The outer length of a solenoid's pressure tube has to guide the armature, lead the coil's flux into it and shut in drain oil at up to 160 bar for good. Measured outward from the valve body's end face, a non-magnetic sleeve of 23 mm outside and 20 mm bore ends at 35.5 mm, a 16.95 mm armature runs between 24 and 55 mm, and a sealed end plug of 17.95 mm, chamfered 0.6 mm at its outer edge, lies from 55.5 to 70 mm with a 6 mm hand pin in its middle that must stay within reach. Outside, a coil of 23.2 mm bore ends at 50 mm, a rubber seal follows to 52 mm, and an M23 x 1 nut has its thread from 53.5 to 67.5 mm and a 22.2 mm opening beyond; yearly need is 6,000, for oil from -20 to +70 °C.

S355 is magnetic, brazes well and is ductile enough to be rolled over at the end. The guide is turned, brazed to the sleeve and only then zinc plated, as zinc would fume in the brazing heat and spoil the joint. Its end is closed only after the armature and plug are in.

A spigot of 19.95 x 5 mm is brazed into the sleeve. The oil pulls on it with 16 x 314 = 5.0 kN, or 16 MPa over the lap. The 17 mm bore gives the armature 0.05 mm of play.

At 55.5 mm the bore steps up to 18 mm, and the step locates the plug. Oil pushes the plug out with 16 x 254 = 4.1 kN. The rolled lip is 2 mm thick and sees less than 40 MPa in shear; its 15 mm opening leaves the hand pin free. Under the thread about 1.9 mm of wall remains, at 16 x 18 / (2 x 1.9) = 76 MPa.

Outside, the tube stays plain to 52.5 mm, so the seal sits on a smooth surface. The thread ends at 66 mm, and the 21.7 mm tip passes through the nut's opening.

CAD program (FreeCAD, mm):

```python
"""Guide."""

import FreeCAD as App
import Part
from FreeCAD import Vector

TUBE_D, TUBE_BORE, TUBE_END, TIP_D = 23, 17, 72, 21.7
SLEEVE_BORE, SLEEVE_AT, SLEEVE_L, LAP, BRAZE_GAP = 20, 18.5, 17, 5, 0.05
NUT_THREAD = (52.5, 66)  # M23 x 1
PLUG_D, PLUG_AT, PLUG_L, PLUG_EDGE, LIP_D, LIP_R = 18, 55.5, 14.5, 0.6, 15, 2  # the guide's end is rolled in over the plug


def rod(d, z0, z1):
    return Part.makeCylinder(d / 2, z1 - z0, Vector(0, 0, z0))


def cone(d0, d1, z0, z1):
    return Part.makeCone(d0 / 2, d1 / 2, z1 - z0, Vector(0, 0, z0))


def rim(part, z):
    """The largest circle at that height."""
    circles = [e for e in part.Edges if isinstance(e.Curve, Part.Circle) and abs(e.CenterOfMass.z - z) < 0.01]
    return max(circles, key=lambda e: e.Curve.Radius)


def guide_tube(end):
    """The guide as turned, with its end still straight."""
    start = SLEEVE_AT + SLEEVE_L
    body = rod(TUBE_D, start, NUT_THREAD[1])
    body = body.makeChamfer((TUBE_D - TIP_D) / 2, [rim(body, NUT_THREAD[1])])
    tube = rod(SLEEVE_BORE - BRAZE_GAP, start - LAP, start).fuse(body)
    tube = tube.fuse(rod(TIP_D, NUT_THREAD[1], end)).removeSplitter()
    tube = tube.cut(rod(TUBE_BORE, start - LAP, end))
    return tube.cut(rod(PLUG_D, PLUG_AT, end))


seat = PLUG_AT + PLUG_L
guide = guide_tube(seat - PLUG_EDGE)
guide = guide.fuse(rod(TIP_D, seat - PLUG_EDGE, TUBE_END)).removeSplitter()  # the rolled lip
guide = guide.makeFillet(LIP_R, [rim(guide, TUBE_END)])
guide = guide.cut(cone(PLUG_D, PLUG_D - 2 * PLUG_EDGE, seat - PLUG_EDGE, seat))
guide = guide.cut(rod(LIP_D, seat, TUBE_END)).removeSplitter()

result = guide
Part.show(result)
```
